Design the piece that carries the left front limb of a small morphing aircraft, and the servo that drives it. Datum: the spine's axis at the nose; x left, y aft, z up, in mm.

- Limb axis: along y at x 55, z 0. A 3 × 24 pin carries a gear with a hub 13 wide, centred at y 64; pitch radius 22.5, tip radius 23.2. Only the bearings' inner rings may be touched; their outer rings begin at a diameter of 4.6.
- Servo axis: along y at x 29.84, z −13.38. The case is 12.1 × 23.2, centred 5.6 above that axis. Lug screws of 2.2 stand 14 above and below the case's centre; the lugs bear at y 51, from ahead.
- Bulkheads, 1 thick, start at y 51 and 76. The front one has a slot 4.75 wide along the lug screws.
- Side plate: x 46 to 47, open round the limb's axis: z ±7.5 from y 51.5 to 76.5, down to z −25.6 from y 55.3 to 72.7, and up to z 24.6 from y 58.75 to 69.25.
- The piece is glued to both bulkheads and to the side plate.
- The gear centres must hold while the servo stalls, with 1.65 N m at the limb.
- The wing's film mustn't touch the teeth below the axis.
- Four a year.

The gear centres decide the layout. If servo and pin sat on separate pieces, every glue joint between them could shift the mesh, so one PA12 print holds both. Powder printing makes the frame, cheeks and guard together; the pin's hole is then reamed and the screw pilots drilled in one jig.

The print fills the 24 mm between the bulkheads. A 13 mm hub with 0.6 mm each side leaves two cheeks of 4.9 mm. Small 4 mm bosses touch only the inner rings, with 0.15 mm of play a side. They clear the outer rings by 0.3 mm all round; at 4.5 mm they would miss them by just 0.05 mm, and a powder print strays by some 0.2 mm. That stray can also take up the play, so the bosses' faces are filed until the hub has it. The pin presses into 2.97 mm holes. At stall the teeth, with a pressure angle of 20°, push with 1.65 / (0.0225 × cos 20°) = 78 N, or 78 / (2 × 3 × 4.9) = 2.7 MPa under the pin. The rear cheek joins the front one only through the thin guard, so its half of that push goes through glue into the rear bulkhead and the side plate.

Pads 4.6 mm wide pass through the bulkhead's slot. They locate the bracket, and the servo's lugs bear straight on them. The slot leaves them only 0.15 mm and the bulkheads leave the print none, so a print that comes out large is filed on the pads' sides and the rear cheek's back until it fits.

A guard 1.2 mm thick curves under the gear for 76°, 0.8 mm off the teeth.

CAD program (OpenSCAD, mm):

```openscad
/*
Left shoulder bracket.

Servo frame, both cheeks and the wheel's guard in one print, so that the gears' centres are fixed in it.

It fills the bay between two bulkheads; its pads come through the front one and take the lug screws, and its eyes stand outside the side plate.
*/

$fn = 96;
eps = 0.01;

PLATE = 1;
PIN = 3;
RING_D = 4;  // bosses on the bearings' inner rings, 0.3 clear of the outer ones; their faces are filed to the hub
PIN_PRESS = 0.03;
LEAD_IN = 0.3;
END_PLAY = 0.15;
PIN_HOLE = PIN - PIN_PRESS;
PILOT = 1.7;
HALF_WIDTH = 47;
INNER = HALF_WIDTH - PLATE;
SERVO_WALL_Y = 51;
DECK_WALL_Y = 76;
SERVO_L = 23.2;
SERVO_W = 12.1;
SERVO_OFFSET = 5.6;
LUG_SPAN = 32;
LUG_PITCH = 28;
SERVO_ROOM = 0.5;
LUG_PAD = 4.6;
SIDE_GAP = 0.6;
FORE_MODULE = 1;
FORE_PINION = 12;
FORE_WHEEL = 45;
FORE_MESH = 28;
FORE_X = 55;
FORE_Y = 64;
FORE_HUB_L = 13;
CHEEK_R = 7;
CHEEK_FROM = 39;
CHEEK_FOOT = 12;
FRAME_SIZE = [SERVO_W + 3, LUG_SPAN + 3.5];
FRAME_R = 4;
// keeps the skin off the teeth as the limb rises
GUARD_R = 24.6;
GUARD_WALL = 1.2;
GUARD_ARC = [232, 76];  // start, sweep
GUARD_FILLET = 0.5;

FORE_CENTRES = FORE_MODULE * (FORE_PINION + FORE_WHEEL) / 2;
FORE_SERVO_X = FORE_X - FORE_CENTRES * cos(FORE_MESH);
FORE_SERVO_Z = -FORE_CENTRES * sin(FORE_MESH);
LUG_HOLES = [SERVO_OFFSET - LUG_PITCH / 2, SERVO_OFFSET + LUG_PITCH / 2];
SHOULDER_BAY = DECK_WALL_Y - SERVO_WALL_Y - PLATE;
CHEEK_THICK = (SHOULDER_BAY - FORE_HUB_L) / 2 - SIDE_GAP;
CHEEK_GAP = SHOULDER_BAY / 2 - CHEEK_THICK;
FRAME_Z = FORE_SERVO_Z + SERVO_OFFSET;
ENDS = [1, -1];
front = FORE_Y - SHOULDER_BAY / 2;

module box_sketch(x0, x1, y0, y1) {
    translate([x0, y0]) square([x1 - x0, y1 - y0]);
}

// A round socket with its lead-in, to cut; it runs along +Y from its mouth.
module socket(length, width, lead = LEAD_IN, through = false) {
    rotate([-90, 0, 0]) {
        translate([0, 0, -eps]) cylinder(h = length + 2 * eps, d = width);
        translate([0, 0, -eps])
            cylinder(h = lead + eps, r1 = width / 2 + lead + eps, r2 = width / 2);
        if (through)
            translate([0, 0, length - lead])
                cylinder(h = lead + eps, r1 = width / 2, r2 = width / 2 + lead + eps);
    }
}

// Across the fuselage, seen from the nose.
module station(y) {
    translate([0, y, 0]) rotate([90, 0, 0]) children();
}

// A sketch across the fuselage, filled from y0 back to y1.
module slab(y0, y1) {
    station(y1) linear_extrude(y1 - y0) children();
}

module guard_section() {
    offset(r = GUARD_FILLET, $fn = 48) offset(delta = -GUARD_FILLET)
        square([GUARD_WALL, 2 * (CHEEK_GAP + GUARD_WALL)], center = true);
}

module guard_rim() {
    station(FORE_Y) translate([FORE_X, 0, 0]) rotate(GUARD_ARC[0]) {
        rotate_extrude(angle = GUARD_ARC[1], $fn = 240)
            translate([GUARD_R, 0]) guard_section();
        // round ends
        for (a = [0, GUARD_ARC[1]])
            rotate(a) translate([GUARD_R, 0, 0]) rotate_extrude()
                intersection() {
                    guard_section();
                    translate([0, -FORE_HUB_L]) square([GUARD_WALL, 2 * FORE_HUB_L]);
                }
    }
}

module guard_sector() {
    translate([FORE_X, 0])
        polygon(concat([[0, 0]], [
            for (i = [0 : GUARD_ARC[1]])
                GUARD_R * [cos(GUARD_ARC[0] + i), sin(GUARD_ARC[0] + i)]
        ]));
}

module cheek() {
    translate([FORE_X, 0]) circle(CHEEK_R);
    box_sketch(CHEEK_FROM, FORE_X, -CHEEK_R, CHEEK_R);
    box_sketch(CHEEK_FROM, INNER, -CHEEK_FOOT, CHEEK_FOOT);
}

module frame() {
    translate([FORE_SERVO_X, FRAME_Z])
        offset(r = FRAME_R) offset(delta = -FRAME_R) square(FRAME_SIZE, center = true);
    box_sketch(FORE_SERVO_X, INNER, FRAME_Z - FRAME_SIZE[1] / 2, FRAME_Z + FRAME_SIZE[1] / 2);
}

module lug_pads() {
    hull()
        for (end = ENDS)
            translate([FORE_SERVO_X, FRAME_Z + end * LUG_PITCH / 2]) circle(d = LUG_PAD);
}

module left_shoulder_bracket() {
    difference() {
        union() {
            guard_rim();
            for (y = [FORE_Y - CHEEK_GAP - GUARD_WALL, FORE_Y + CHEEK_GAP])
                slab(y, y + GUARD_WALL) guard_sector();
            for (y = [front, FORE_Y + CHEEK_GAP])
                slab(y, y + CHEEK_THICK) cheek();
            slab(front, front + CHEEK_THICK) frame();
            slab(front - PLATE, front + eps) lug_pads();
            for (end = ENDS)
                translate([FORE_X, FORE_Y + end * CHEEK_GAP, 0]) rotate([end * 90, 0, 0])
                    translate([0, 0, -eps]) cylinder(h = SIDE_GAP - END_PLAY + eps, d = RING_D);
        }
        slab(SERVO_WALL_Y - eps, SERVO_WALL_Y + PLATE + CHEEK_THICK + eps)
            translate([FORE_SERVO_X, FRAME_Z])
                square([SERVO_W + SERVO_ROOM, SERVO_L + SERVO_ROOM], center = true);
        for (z = LUG_HOLES)
            translate([FORE_SERVO_X, SERVO_WALL_Y, FORE_SERVO_Z + z])
                socket(PLATE + CHEEK_THICK, PILOT);
        translate([FORE_X, front, 0]) socket(SHOULDER_BAY, PIN_HOLE, through = true);
    }
}

left_shoulder_bracket();
```
